Please design the gold armour on the toe of a rolling toy robot's foot. Heights are from the floor, lengths ahead of the ankle.

The foot is a black ABS shell in left and right halves, and their seam runs straight down the toe. Your part covers that seam. The toe's blunt nose is 59.4 ahead, from 12 to 24.5 up and up to 19 wide. Below it the toe slopes back, to 55.2 ahead at 3 up. Two holes of 3.06 mm lie on the seam, 11 and 20 up, and run straight back through the shell's 1.8 mm wall into its hollow, which is clear to 54 ahead.

Nothing may come lower than 2 mm, as the foot can tilt forward onto its skid. The toe is what hits the furniture, at 0.2 m/s with 0.7 kg behind it. It must not come off in a child's fingers.

We need 200,000 a year, two per robot.

Bumps press the cap onto the toe, so the joint has to resist only pulling fingers. Cement does that without a visible screw, and ABS bonds well to the ABS foot. The cap is injection moulded and then sprayed gold.

Outside it is a faceted wedge, about 23 mm wide, whose ridge stands 62.2 mm ahead of the ankle. That puts some 2.7 mm of plastic in front of the nose. The lower edge stays more than 3 mm off the floor. Behind, it copies the toe with a gap for cement, 0.12 mm at the nose and about 0.15 mm round it, and a shallow pocket takes the surplus.

Two 3 mm pegs on the centreline enter the seam's holes with 0.06 mm of play. They place the cap, stop it turning and add bonded area. Their ends are tapered to find the holes. Pegs and wedge are drawn along the same line, so the mould needs no slides.

CAD program (FreeCAD, mm):

```python
"""Toe cap."""

import math
import FreeCAD as App
import Part
from FreeCAD import Vector

LEAN = math.tan(math.radians(1.5))  # draft of sculpted faces
PEG_D = 3
FOOT = (
    (-59.4, 12, 12.2, 6, 15, 9.5, 21, 8, 24.5),
    (-58, 8.5, 8.7, 10, 13, 14, 23.5, 11.5, 29),
    (-55.2, 2.9, 3.1, 14, 11, 18.6, 25.5, 14.5, 33),
    (-49, 2.5, 2.7, 20.5, 10, 23.2, 27, 17.5, 36.6),
    (-40, 2.5, 2.7, 25.6, 9.5, 27, 28.5, 21.5, 38.6),
    (-25, 2.5, 2.7, 29.5, 9, 30.3, 32, 25.6, 41.5),
    (-10, 2.5, 2.7, 30, 9, 30.6, 34, 25.8, 42),
    (10, 2.5, 2.7, 29, 9, 29.6, 33, 24.8, 41),
    (30, 2.5, 2.7, 27, 9, 28.2, 32.4, 24.4, 41),
    (41, 2.5, 2.7, 23.6, 9, 25, 27, 20.6, 37),
    (47, 3, 3.2, 16.6, 8, 17.6, 16, 14.4, 24),
)
FOOT_BOWS = (0, 0.02, 0.03, "v")
TOE_CAP = (
    (5.3, -61.2, 23.8), (11.2, -61.4, 15.3), (0, -62.2, 15.3), (0, -61.6, 23.9), (11.2, -57.6, 3.7), (0, -58.4, 3.7),
    (5.8, -53, 24.4), (11.9, -53, 15.5), (11.7, -53, 3.5),
)
TOE_PEGS = (11, 20)  # z


def corners(row):
    """The outline of a row as (v, w). A row reads: station, rim, v, w, v, w, ..., rim."""
    return [(row[1], 0), *zip(row[2:-1:2], row[3:-1:2]), (row[-1], 0)]


def slopes(rows, k):
    """The slope of each size at both ends of the stretch that follows row k."""
    def rate(i, j):
        i = min(max(i, 0), len(rows) - 2)
        return (rows[i + 1][j] - rows[i][j]) / (rows[i + 1][0] - rows[i][0])

    def slope(i, j):
        p, q = rate(i - 1, j), rate(i, j)
        return 2 * p * q / (p + q) if p * q > 0 else 0

    return [(slope(k, j), slope(k + 1, j)) for j in range(1, len(rows[0]))]


def between(rows, s):
    """The row at station s, on curves through the given rows that never overshoot them."""
    s = min(max(s, rows[0][0]), rows[-1][0])
    k = max(i for i in range(len(rows) - 1) if rows[i][0] <= s)
    h = rows[k + 1][0] - rows[k][0]
    t = (s - rows[k][0]) / h
    a, b, c, d = (1 + 2 * t) * (1 - t) ** 2, t * (1 - t) ** 2 * h, t * t * (3 - 2 * t), t * t * (t - 1) * h
    return [s, *(a * p + b * m + c * q + d * n for p, q, (m, n) in zip(rows[k][1:], rows[k + 1][1:], slopes(rows, k)))]


def handles(p, q, bow):
    """Bezier handles of the side from p to q: a number bows it by that share of its length, "v" starts upright."""
    if bow == "v":
        low = min(p, q, key=lambda point: point[1])
        return [(low[0], (p[1] + q[1]) / 2)]
    v = (p[0] + q[0]) / 2 - 2 * bow * (q[1] - p[1])
    return [(min(max(v, p[0]), q[0]), (p[1] + q[1]) / 2 + 2 * bow * (q[0] - p[0]))] if bow else []


def bezier(points):
    curve = Part.BezierCurve()
    curve.setPoles(points)
    return curve.toShape()


def body(rows, bows, wall=0.0):
    """Half a sculpted body with its draft; with a wall, the room inside it (a negative wall grows it). It reaches a little past its seam."""
    first, last = rows[0][0], rows[-1][0]

    def extents(s):
        points = corners(between(rows, s))
        return -points[0][0], points[-1][0], max(w for _, w in points)

    def walled(s):
        reach = []
        for k in range(-12, 13):
            a = k * math.pi / 24
            u = s + wall * math.sin(a)
            if first - 1e-6 <= u <= last + 1e-6:
                reach.append((extents(u), abs(wall) * math.cos(a)))
        if wall > 0:
            return [min(e[i] - d for e, d in reach) for i in range(3)]
        return [max(e[i] + d for e, d in reach) for i in range(3)]

    inset = wall if wall > 0 else 0.8 * wall
    fine = [(s, *walled(s)) for s in (first + inset + (last - first - 2 * inset) * k / 160 for k in range(161))]
    fine = [(s, a, b, c) for s, a, b, c in fine if a + b > 1.5 and c > 0.8]
    run = [0]
    for a, b in zip(fine, fine[1:]):
        run.append(run[-1] + math.hypot(b[0] - a[0], max(abs(v - u) for u, v in zip(a[1:], b[1:]))))
    count = min(max(round(run[-1] / 4), 9), 26)
    stations = [fine[min(range(len(run)), key=lambda i: abs(run[i] - run[-1] * k / count))][0] for k in range(count + 1)]
    sections, middle, under = [], (first + last) / 2, 0.3 + 0.1 * (wall + 4)
    for s in stations:
        points, (a0, b0, c0), (a, b, c) = corners(between(rows, s)), extents(s), walled(s)
        steep = min(math.hypot(1, max(abs(u - v) for u, v in zip(extents(s - 1)[:2], extents(s + 1)[:2])) / 2), 2.5)

        def spot(v, w):
            w = w * c / c0 if w > 0 else -under
            lean = min(steep * LEAN, 0.3 * (a + b) / c) * w
            v = -a + lean + (v + a0) / (a0 + b0) * (a + b - 2 * lean)
            return Vector(w, s - (s - middle) * 2 * LEAN * w / (last - first), v)

        sides = [[spot(*point) for point in (p, *handles(p, q, bow), q)] for p, q, bow in zip(points, points[1:], bows)]
        sides.append([sides[-1][-1], sides[0][0]])
        sections.append(Part.Wire([bezier(side) for side in sides]))
    return Part.makeLoft(sections, True, False, False, 8)


def gem(*points):
    """The faceted solid round some points."""
    points = [Vector(*p) for p in points]
    faces, seen = [], []
    for i, p in enumerate(points):
        for j in range(i + 1, len(points)):
            for k in range(i + 1, len(points)):
                if j == k:
                    continue
                normal = (points[j] - p).cross(points[k] - p)
                normal.normalize()
                heights = [(o - p).dot(normal) for o in points]
                if max(heights) > 1e-6:
                    continue
                facet = [n for n, height in enumerate(heights) if height > -1e-6]
                if facet in seen:
                    continue
                seen.append(facet)
                ring = [points[n] for n in facet]
                centre = Vector(0, 0, 0)
                for o in ring:
                    centre = centre + o * (1 / len(ring))
                u = p - centre
                v = normal.cross(u)
                ring.sort(key=lambda o: math.atan2((o - centre).dot(v), (o - centre).dot(u)))
                faces.append(Part.Face(Part.makePolygon([*ring, ring[0]])))
    return Part.Solid(Part.Shell(faces))


def paired(*points):
    """Points with their mirror images about x = 0."""
    return [*points, *((-x, y, z) for x, y, z in points if x)]


def foot(wall=0.0):
    return body(FOOT, FOOT_BOWS, wall)


def toe(wall):
    """Both halves of the foot as one solid."""
    half = foot(wall).cut(Part.makeBox(100, 800, 800, Vector(-100, -400, -400)))
    return half.fuse(half.mirror(Vector(0, 0, 0), Vector(1, 0, 0)))


def make_toe_cap():
    cap = gem(*paired(*TOE_CAP)).cut(toe(-0.15))
    start, end = -57.5, FOOT[0][0] - 0.2
    taper = 0.6 * (start - end)
    cap = cap.cut(gem(*paired(
        (8.4, start, 10.7), (8.4, start, 15),
        (8.4 - taper, end, 10.7 + taper), (8.4 - taper, end, 15 - taper),
    )))  # room for the cement
    for z, y in zip(TOE_PEGS, (-59.9, -60.4)):
        peg = Part.makeCylinder(PEG_D / 2, 3.4, Vector(0, y, z), Vector(0, 1, 0))
        tip = Part.makeCone(PEG_D / 2, (PEG_D - 0.6) / 2, 0.3, Vector(0, y + 3.4, z), Vector(0, 1, 0))
        cap = cap.fuse(peg.fuse(tip))
    return cap.removeSplitter()


result = make_toe_cap()
Part.show(result)
```
